Each finger of a three-finger gripper is turned by one of these, which must be in time whichever of six ways it is put on its spindle. The spindle has a hexagon of 10.88 mm across flats. There is 12.05 mm lengthwise between a clip and a ball bearing, whose turning inner ring measures 15 to 19.2 mm; its outer parts stand still. An idler of 17 teeth, module 0.8, 20° and 11 mm wide drives it from 21.2 mm away, starting at the clip's side. The torque is 3.5 N m, and 5.5 at peak, both ways. It runs in grease in a 33 mm recess. Yearly need: 600.

Two times 21.2/0.8, less 17, leaves 36 teeth. That suits the timing as well: 36 divides by six, so each sixth of a turn brings the same teeth round. I set a tooth over every corner of the hexagon.

At peak the teeth carry 5.5 N m at 14.4 mm, or 382 N, and see about 920 MPa of contact stress. That calls for case-hardened 16MnCr5. The hole is broached at 11 across flats before hardening. Its 0.12 of play takes up what the quench moves; the price is about 1.1° of slack either way.

The toothed part is 11 wide. A collar, 18.5 across and 1 high, fills the rest but for 0.05, which lets the clip slide in, and touches only the bearing's inner ring. It is smaller than the tooth roots, so the hob runs out over it freely.

The part in build123d (millimetres):

```python
"""Finger gear. z = 0 is the gripper's mounting face: the clip's side of the gear lies at z = 81, and its collar meets the bearing at z = 93."""

import math
from build123d import *

BODY_L = 93
GEAR_Z = 81
GEAR_W = 11
MODULE = 0.8
FINGER_TEETH = 36
BACKLASH = 0.06
FINGER_PHASE = 180 / FINGER_TEETH  # a tooth stands over each corner of the hexagon
LOW_BEARING = ("6902", 15, 28, 7)
HEX = 11


def polar(r, angle):
    return r * math.cos(math.radians(angle)), r * math.sin(math.radians(angle))


def angles(count, start=0):
    return [start + k * 360 / count for k in range(count)]


def outline(points, plane=Plane.XY):
    """A polygon of (u, v) corners. A third number chamfers the corner or, if negative, rounds it."""
    with BuildSketch(plane) as sketch:
        Polygon(*[p[:2] for p in points], align=None)
        for u, v, size in (p for p in points if len(p) == 3):
            corner = sketch.vertices().sort_by_distance((u, v, 0))[0]
            chamfer(corner, size) if size > 0 else fillet(corner, -size)
    return sketch.sketch


def half_section(*points):
    """The half section of a round piece, from (diameter, z) corners."""
    return outline([(p[0] / 2, *p[1:]) for p in points], Plane.XZ)


def gear_outline(teeth):
    """Involute teeth of 20 degrees, radial below the base circle, with a gap on the x axis."""
    pitch = MODULE * teeth / 2
    base, tip, root = pitch * math.cos(math.radians(20)), pitch + MODULE, pitch - 1.25 * MODULE
    involute = lambda r: math.tan(math.acos(min(base / r, 1))) - math.acos(min(base / r, 1))
    half = lambda r: math.degrees((math.pi * MODULE / 2 - BACKLASH) / (2 * pitch) + involute(pitch) - involute(r))
    radii = (base, pitch + 0.2 * MODULE, tip)
    with BuildSketch() as sketch:
        with BuildLine():
            for a in angles(teeth, 180 / teeth):
                ThreePointArc(*[polar(r, a - half(r)) for r in radii])
                Line(polar(tip, a - half(tip)), polar(tip, a + half(tip)))
                ThreePointArc(*[polar(r, a + half(r)) for r in radii[::-1]])
                gap = a + half(base), a + 360 / teeth - half(base)
                Polyline(polar(base, gap[0]), polar(root, gap[0]), polar(root, gap[1]), polar(base, gap[1]))
        make_face()
    return sketch.sketch


def finger_gear_section(blank):
    """Its collar bears on the ball bearing's inner ring."""
    collar = LOW_BEARING[1] + 3.5
    return half_section((HEX, GEAR_Z), (blank, GEAR_Z), (blank, GEAR_Z + GEAR_W), (collar, GEAR_Z + GEAR_W), (collar, BODY_L), (HEX, BODY_L))


def hexagon(flats):
    with BuildSketch() as sketch:
        RegularPolygon(flats / 2, 6, major_radius=False)
    return sketch.sketch


with BuildPart() as gear:
    revolve(finger_gear_section(MODULE * (FINGER_TEETH - 6)), Axis.Z)
    extrude(Pos(0, 0, GEAR_Z) * Rot(0, 0, FINGER_PHASE) * gear_outline(FINGER_TEETH), GEAR_W)
    extrude(Pos(0, 0, GEAR_Z) * hexagon(HEX), BODY_L - GEAR_Z, mode=Mode.SUBTRACT)

result = gear.part
```
